Design the back panel of a walking toy's body, which also carries the on-off switch so that a child can work it while the toy stands. From the crank axis's height and the centre line: the side plates' inner faces are at ±45 mm, each with a slot 11.25 mm high and 3.25 mm wide at +3 mm. The floor's top is at −11 mm and has a central slot of 16.25 × 3.25 mm. A loose lid rests at +27 mm and needs locating by its central slot, 16.4 × 3.4 mm. Just inside the panel, a battery box fills the floor as far as 23.5 mm to the left. The bought slide switch has a 35 × 13 mm face plate, threaded M3 holes 28.5 mm apart and a 6 mm square knob that travels 5 mm and stands 8 mm off the plate. Legs swing outside, from 9 mm beyond the plates' inner faces. Indoor use, 1,500 a year.

A flat panel does all of this, so it is laser cut from 3 mm MDF with blue faces. It is 90 mm wide and 38 mm high and fills the space between side plates, floor and lid.

The battery box leaves 21.5 mm free beside it. The switch's 35 mm plate won't lie flat in that gap, but it stands upright in it, centred 34 mm to the left and at mid-height, with 1.5 mm to spare above and below. The knob's opening is 7 × 12 mm: 6 mm of knob plus 5 mm of travel, with 1 mm of play each way. Through 3 mm of board the knob still stands 5 mm proud. Two 3.3 mm holes take the switch's M3 screws.

An 11 mm tab on each side ends 1 mm short of the legs. A 16 mm tab enters the floor, and another stands up through the lid and keeps it from sliding.

CAD program (build123d, mm):

```python
"""Rear wall, lying flat: x runs to the toy's left and y up, from the centre line and the crank axis's height (Y and Z in the names below); z = 0 is the outer face."""

from build123d import *

BOARD = 3
TAB_WIDE, TAB_NARROW, TAB_CORNER = 16, 11, 1  # the round corners lead a tab into its slot
TAB_OUT, WALL_TAB_OUT = 5.5, 5  # past the panel that the tab goes through; the end legs swing over the walls' tabs
RING_SEAT = 2.5
RING_NOTCH = 1.5
RUN_HOLE = 3.3
INNER_Y = 45  # the side plates' inner faces
FLOOR_Z = -11
LID_Z = 27
WALL_TAB_Z = 3
SWITCH_Y, SWITCH_Z = 34, (FLOOR_Z + LID_Z) / 2
SWITCH_HOLES = 28.5
SWITCH_TRAVEL = 5
KNOB = 6
KNOB_ROOM = 1
RIGHT, LEFT = SIDES = (-1, 1)


def ring_tab(width, out=TAB_OUT):
    """A tab that points along +y from the edge at the origin. Its neck, just past the next panel, takes a rubber ring on other boards of the toy; this wall's tabs go without."""
    with BuildSketch(mode=Mode.PRIVATE) as tab:
        Rectangle(width, BOARD + out, align=(Align.CENTER, Align.MIN))
        fillet(tab.vertices().group_by(Axis.Y)[-1], TAB_CORNER)
        with Locations(*[(s * width / 2, BOARD + RING_SEAT / 2) for s in SIDES]):
            Rectangle(2 * RING_NOTCH, RING_SEAT, mode=Mode.SUBTRACT)
    return tab.sketch


def wall_panel():
    """The panel of a cross wall, with a tab for each side plate and one for the floor."""
    with BuildSketch(mode=Mode.PRIVATE) as panel:
        with Locations((0, FLOOR_Z)):
            Rectangle(2 * INNER_Y, LID_Z - FLOOR_Z, align=(Align.CENTER, Align.MIN))
        with Locations(*[Location((s * INNER_Y, WALL_TAB_Z), -s * 90) for s in SIDES]):
            add(ring_tab(TAB_NARROW, WALL_TAB_OUT))
        with Locations(Location((0, FLOOR_Z), 180)):
            add(ring_tab(TAB_WIDE))
    return panel.sketch


with BuildPart() as wall:
    with BuildSketch():
        add(wall_panel())
        with Locations((0, LID_Z)):
            add(ring_tab(TAB_WIDE))
        with Locations((SWITCH_Y, SWITCH_Z)):  # for the slide switch's knob and its two M3 screws
            RectangleRounded(KNOB + KNOB_ROOM, KNOB + SWITCH_TRAVEL + KNOB_ROOM, KNOB_ROOM, mode=Mode.SUBTRACT)
            with GridLocations(0, SWITCH_HOLES, 1, 2):
                Circle(RUN_HOLE / 2, mode=Mode.SUBTRACT)
    extrude(amount=BOARD)

result = wall.part
```
